A weighing pan stands above a wet shelf and its load cell lies below. This part joins the two through a hole, and nothing may touch it on the way. Heights are from the load cell's top face.

- Load cell: 12.7 mm wide, two M4 threads 15 mm apart, centred under the pan. M4 × 16 cap screws with 7 mm heads.
- A rubber dam ring, bore 30 mm, surrounds the part from 11.3 to 21.3 mm. Keep at least 2 mm clear.
- Pan: round recess of 25.2 mm underneath, its roof at 27 mm. One central M4 countersunk screw from above reaches 7.2 mm below the roof.
- The pan comes off for cleaning, while the cell's screws stay tight.
- Load: 5 N in use, 100 N from a careless hand.
- Acid drips possible. The pan is 98 mm wide and, while it is on, sheds them outside the dam ring.
- 1,200 a year.

Three screws have to fit in one round bar that passes a 30 mm ring. At 25 mm diameter it leaves 2.5 mm all round and centres in the pan's recess with 0.2 mm of play.

The two cell screws go down 7.6 mm counterbores and clamp a foot 6 mm thick, so 10 mm of thread enters the cell. At 7.5 mm off centre, each counterbore leaves 1.2 mm of wall outside and 1.7 mm to the central thread. That is thin, but the section of about 390 mm² carries 100 N at 0.3 MPa.

The central M4 is tapped 10 mm deep, more than the pan screw's 7.2 mm. Undoing it frees the pan and leaves the cell's screws alone.

6061-T6 aluminium is light on the cell and holds the thread. Acid pits it, so it relies on the pan's shelter. With the pan off, the counterbores lie open above the cell, and the stem must be kept covered until the pan is back. I turn and tap it, then drill the two offset holes. Both ends have 0.5 mm chamfers; the upper one leads into the recess.

The part in CadQuery (millimetres):

```python
"""Pan stem."""

import cadquery as cq

CLEAR = {3: 3.4, 4: 4.5, 5: 5.5}  # clearance holes
STEM_D = 25
STEM_L = 27
STEM_FOOT = 6
STEM_BORE = 7.6
CELL_HOLES = 15

LIVE_HOLES = [(s * CELL_HOLES / 2, 0) for s in (-1, 1)]
STEM_TAP = 10

r = STEM_D / 2


def half(*corners):
    """Half the section of a round piece, as radius and height."""
    return cq.Workplane("XZ").polyline(corners).close()


result = (
    half((0, 0), (r - 0.5, 0), (r, 0.5), (r, STEM_L - 0.5), (r - 0.5, STEM_L), (2, STEM_L), (2, STEM_L - STEM_TAP), (1.65, STEM_L - STEM_TAP),
         (1.65, STEM_L - STEM_TAP - 3), (0, STEM_L - STEM_TAP - 4))  # M4
    .revolve(360, (0, 0, 0), (0, 1, 0))
    .faces(">Z")
    .workplane(origin=(0, 0, STEM_L))
    .pushPoints(LIVE_HOLES)
    .cboreHole(CLEAR[4], STEM_BORE, STEM_L - STEM_FOOT)
)
```
